A servo motor drives a robot's elbow reducer through this gear, which sits on the motor's shaft and turns at up to 4,200 rpm in grease. From the motor's flange face, the shaft is 16 mm across and 45 long, with a 22 mm shoulder that ends at 6 mm, a 5 x 20 key from 9 to 29 mm and an M5 thread in its end. The gear must reach through the reducer's 30 mm bore, which begins at 55 mm, and mesh with three 54-tooth gears of module 0.9 that lie 32.4 mm off the axis, from 113 to 123 mm. The motor's peak is 13.8 N m, in both directions. 1,500 are needed a year.

Centre distance fixes the teeth: 2 × 32.4 / 0.9 − 54 = 18. They run from 112 to 124 mm, one millimetre past the mating gears at each end.

Since the motor shaft ends at 45 mm, the gear carries its own long hub, 26 mm across, with 2 mm of room all round in the reducer's bore. Ahead of the teeth it narrows to a 14 mm neck, so that the hob can run out. The shaft bore is ground, and a keyway takes the torque. An M5 x 90 screw through the middle holds the gear on endwise.

The keyway ends at 30 mm, inside a bore that goes on to 48, where a slotting tool would have nowhere to run out. So the bore has a groove from 30 to 34 mm. It is 21.5 mm across, as the keyway's corners reach 21.2, and leaves 2.25 mm of wall, which sees 7.5 MPa in shear at the motor's peak.

At 13.8 N m the neck, with its 5.5 mm hole, sees 26 MPa in shear. Each of the three meshes carries 13.8 N m / 8.1 mm / 3 = 568 N, about 205 MPa at the tooth root by Lewis's formula. This reverses at speed, so the gear is 16MnCr5, turned, hobbed and case-hardened.

The model, in build123d:

```python
"""Small input gear."""

from collections import namedtuple
from math import acos, atan2, cos, degrees, hypot, pi, radians, sin, tan
from build123d import *

def polar(r, angle, at=(0, 0)):
    return at[0] + r * cos(radians(angle)), at[1] + r * sin(radians(angle))


def both(size):
    return -size, size


Flat = namedtuple("Flat", "side level")
Bore = namedtuple("Bore", "side level d depth at fit", defaults=((0, 0), False))
Pocket = namedtuple("Pocket", "side level arcs depth")
Tapped = namedtuple("Tapped", "side level points d depth")
Reamed = namedtuple("Reamed", "side level points d depth")
Slanted = namedtuple("Slanted", "hole places side", defaults=(None,))  # a hole at places that lie on none of the six sides
PITCH = {3: 0.5, 4: 0.7, 5: 0.8, 6: 1, 8: 1.25, 10: 1.5, 12: 1.75, 16: 2}
TAP_DRILL = {3: 2.5, 4: 3.3, 5: 4.2, 6: 5, 8: 6.8, 10: 8.5, 12: 10.2, 16: 14}
CLEAR = {3: 3.4, 4: 4.5, 5: 5.5, 6: 6.6, 8: 9, 10: 11, 12: 13.5, 16: 18}
TAP_RUN_OUT = 2.5  # pitches of drilled hole under a thread
LEAD_IN = 0.5
Reducer = namedtuple("Reducer", "carrier body flange case_pcd case_screw carrier_pcd carrier_screw carrier_count face_ring bore pilot flange_from flange_to length module pin_circle pin throw cam")
SMALL_RV = Reducer(116, 130, 159, 145, 6, 72, 10, 8, 92, 30, 4, 22, 40, 56, 0.9, 106, 4.5, 1, 20)
SUN_TEETH = 18
BACKLASH = 0.1
Motor = namedtuple("Motor", "side pilot pcd screw flange stator brake length shaft shaft_l")
ELBOW_MOTOR = Motor(130, 110, 145, 8, 12, 76, 106, 150, 16, 45)
MOTOR_KEY = {22: (6, 25), 16: (5, 20)}  # DIN 6885 width and length by shaft
KEY_START = 9
KEY_RELIEF = (21.5, 4)  # diameter and width of the groove in which the slotting tool runs out
ELBOW_GAP = 55
Turned = namedtuple("Turned", "outside inside")


def input_gear_steps(rv, motor, gap, screw):
    """z runs from the motor's flange toward the reducer; the neck lets the hob run out"""
    teeth, hub = gap + rv.length + 1, gap + rv.length - 19
    return Turned([(rv.bore - 4, 6, hub), (round(rv.module * (SUN_TEETH - 3)), hub, teeth), (rv.module * (SUN_TEETH + 2), teeth, teeth + 12)],
                  [(motor.shaft, 6, motor.shaft_l + 3), (12, motor.shaft_l + 3, hub - 6), (CLEAR[screw], hub - 6, teeth + 12)])


SMALL_INPUT = input_gear_steps(SMALL_RV, ELBOW_MOTOR, ELBOW_GAP, 5)


def point(side, level, u=0, v=0):
    return Vector({"X": (level, u, v), "Y": (u, level, v), "Z": (u, v, level)}[side[-1]])


def outward(side):
    return point(side, -1 if side[0] == "-" else 1)


def spot(side, level, at=(0, 0), turn=0):
    """A place on a face: z points out of it, and x lies `turn` degrees from u toward v."""
    return Plane(point(side, level, *at), point(side, 0, *polar(1, turn)), outward(side)).location


def tangents(arcs):
    """Where the straight runs leave and meet the arcs (u, v, r), which go round anticlockwise; r < 0 is hollow, r = 0 a corner."""
    runs = []
    for (u, v, r), (u2, v2, r2) in zip(arcs, arcs[1:] + arcs[:1]):
        normal = degrees(atan2(v2 - v, u2 - u) - acos((r - r2) / hypot(u2 - u, v2 - v)))
        runs.append((polar(r, normal, (u, v)), polar(r2, normal, (u2, v2)), normal))
    return runs


def contour(arcs, grow=0):
    """The sketch bounded by these arcs and the tangents between them."""
    arcs = [(u, v, r + grow) for u, v, r in arcs]
    runs = tangents(arcs)
    with BuildSketch() as sketch:
        with BuildLine():
            for (u, v, r), (_, start, before), (end, onward, after) in zip(arcs, runs[-1:] + runs, runs):
                if r:
                    turn = (after - before) % 360 if r > 0 else -((before - after) % 360)
                    ThreePointArc(start, polar(r, before + turn / 2, (u, v)), end)
                Line(end, onward)
        make_face()
    return sketch.sketch


def corner_arcs(corners):
    """The arcs of a polygon whose corners are (u, v) or (u, v, radius)."""
    if sum(a[0] * b[1] - a[1] * b[0] for a, b in zip(corners, corners[1:] + corners[:1])) < 0:
        corners = corners[::-1]
    arcs = []
    for a, b, c in zip(corners[-1:] + corners, corners, corners[1:] + corners[:1]):
        come, go = degrees(atan2(b[1] - a[1], b[0] - a[0])), degrees(atan2(c[1] - b[1], c[0] - b[0]))
        turn = (go - come + 180) % 360 - 180
        r = (b[2] if turn > 0 else -b[2]) if len(b) > 2 else 0
        arcs.append((*polar(r / cos(radians(turn / 2)), come + turn / 2 + 90, b), r))
    return arcs


def polygon(corners):
    return contour(corner_arcs(corners))


def rect(u0, u1, v0, v1, r=0):
    return polygon([(u0, v0, r), (u1, v0, r), (u1, v1, r), (u0, v1, r)])


def discs(d, points=((0, 0),)):
    with BuildSketch() as sketch:
        with Locations(*points):
            Circle(d / 2)
    return sketch.sketch


def across(axis, level):
    return {"X": Plane.YZ.offset(level), "Y": Plane.XZ.offset(-level), "Z": Plane.XY.offset(level)}[axis]


def pad(sketch, axis, start, end, edge=0, mode=Mode.ADD, draft=0):
    """Extrudes a sketch from one level to another; `edge` rounds the far end, or (near, far) both, and `draft` narrows it."""
    with BuildPart() as feature:
        way = point(axis, end - start).normalized()
        extrude([face if face.normal_at().dot(way) > 0 else -face for face in (across(axis, start) * sketch).faces()], amount=abs(end - start), taper=draft)
        for level, r in zip((start, end), edge if isinstance(edge, tuple) else (0, edge)):
            if r:
                fillet(edges_at(feature, axis, level), r)
    add(feature.part, mode=mode)


def cut(sketch, axis, start, end, edge=0, draft=0):
    pad(sketch, axis, start, end, edge, Mode.SUBTRACT, draft)


def spin(section, at=Location(), mode=Mode.ADD):
    """Revolves a section of corners (r, z) or (r, z, radius) about the z axis of a place, or of each of several."""
    with BuildPart() as feature:
        revolve(Plane.XZ * polygon(section), axis=Axis.Z)
    add([place * feature.part for place in (at if isinstance(at, list) else [at])], mode=mode)


def edges_at(builder, axis, level):
    way = point(axis, 1)
    return [e for e in builder.edges() if all(abs((e @ t).dot(way) - level) < 1e-4 for t in (0, 0.4, 1))]


def hole_section(f):
    """The section of a bore or hole, with its mouth at z = 0."""
    r, above = f.d / 2, 0.5
    if isinstance(f, Bore):
        mouth = [(r, -LEAD_IN), (r + LEAD_IN, 0), (r + LEAD_IN, above)] if f.fit else [(r, above)]
        return [(0, above), (0, -f.depth), (r, -f.depth), *mouth]
    if isinstance(f, Tapped):
        core, floor = TAP_DRILL[f.d] / 2, f.depth + TAP_RUN_OUT * PITCH[f.d]
        return [(0, above), (0, -floor - core * tan(radians(20))), (core, -floor), (core, -f.depth), (r, -f.depth), (r, above)]
    if isinstance(f, Reamed):
        return [(0, above), (0, -f.depth - 1 - (r - 0.1) * tan(radians(20))), (r - 0.1, -f.depth - 1), (r - 0.1, -f.depth), (r, -f.depth), (r, above)]
    mouth = [(r, -f.sink[1]), (f.sink[0] / 2, -f.sink[1]), (f.sink[0] / 2, above)] if f.sink else [(r, above)]
    return [(0, above), (0, -f.depth - 0.5), (r, -f.depth - 0.5), *mouth]


def machine(features):
    """Cuts the bores, pockets and holes of a list, and passes over its flats."""
    for f in features:
        if isinstance(f, Pocket):
            sign = -1 if f.side[0] == "-" else 1
            cut(contour(f.arcs), f.side[1], f.level + sign * 0.5, f.level - sign * f.depth)
        elif isinstance(f, Slanted):
            spin(hole_section(f.hole), f.places, Mode.SUBTRACT)
        elif not isinstance(f, Flat):
            spin(hole_section(f), [spot(f.side, f.level, p) for p in ([f.at] if isinstance(f, Bore) else f.points)], Mode.SUBTRACT)


def turned_line(steps, way):
    """The corners (r, z) along a row of steps, with a chamfer on each edge that stands out; way is 1 outside and -1 inside."""
    line = []
    for k, (d, start, end) in enumerate(steps):
        for near, z, inward in ((k - 1, start, 1), (k + 1, end, -1)):
            rise = way * (d - steps[near][0]) / 2 if 0 <= near < len(steps) else 9
            edge = LEAD_IN if d > 20 else 0.3
            corner = [(d / 2 - way * edge, z), (d / 2, z + inward * edge)] if rise > edge else [(d / 2, z)]
            line += corner[::inward]
    return line


def turn(piece):
    outside = turned_line(piece.outside, 1)
    spin(outside + (turned_line(piece.inside, -1) or [(0, outside[0][1]), (0, outside[-1][1])])[::-1])


def tooth_half(module, teeth, r):
    """Half the angle that an involute tooth of 20 degrees spans at radius r."""
    base = module * teeth / 2 * cos(radians(20))
    pressure = acos(min(base / r, 1))
    return degrees((pi * module / 2 - BACKLASH / 2) / (module * teeth) + tan(radians(20)) - radians(20) - tan(pressure) + pressure)


def gear_outline(module, teeth, first=0):
    root, tip, base = module * (teeth / 2 - 1.25), module * (teeth / 2 + 1), module * teeth / 2 * cos(radians(20))
    foot = max(root, base)
    rising, falling = ([polar(r, first + way * tooth_half(module, teeth, r)) for r in (root, foot, module * teeth / 2, tip)] for way in (-1, 1))
    with BuildLine() as tooth:
        for flank in (rising, falling):
            ThreePointArc(*flank[1:])
            if base > root:
                Line(*flank[:2])
        ThreePointArc(rising[-1], polar(tip, first), falling[-1])
        Line(falling[0], polar(root, first + 360 / teeth - tooth_half(module, teeth, root)))
    return Face(Wire([edge.rotate(Axis.Z, 360 * k / teeth) for k in range(teeth) for edge in tooth.edges()]))


def cut_teeth(module, teeth, start, end):
    with BuildPart() as gaps:
        pad(discs(module * (teeth + 6)), "Z", start, end)
        cut(gear_outline(module, teeth), "Z", start, end)
    add(gaps.part, mode=Mode.SUBTRACT)


def keyway_top(shaft, width):
    return shaft / 2 + {3: 1.4, 5: 2.3, 6: 2.8}[width]  # DIN 6885


steps = SMALL_INPUT
rv = SMALL_RV
motor = ELBOW_MOTOR

width, length = MOTOR_KEY[motor.shaft]
with BuildPart() as gear:
    turn(Turned(steps.outside, []))
    machine([Bore("-Z", start, d, end - start, fit=d == motor.shaft) for d, start, end in steps.inside])
    cut_teeth(rv.module, SUN_TEETH, *steps.outside[-1][1:])
    relief = KEY_START + length + 1
    cut(discs(KEY_RELIEF[0]), "Z", relief, relief + KEY_RELIEF[1])
    cut(rect(0, keyway_top(motor.shaft, width), *both(width / 2)), "Z", 0, relief + 1)  # it opens into the groove

result = gear.part
```
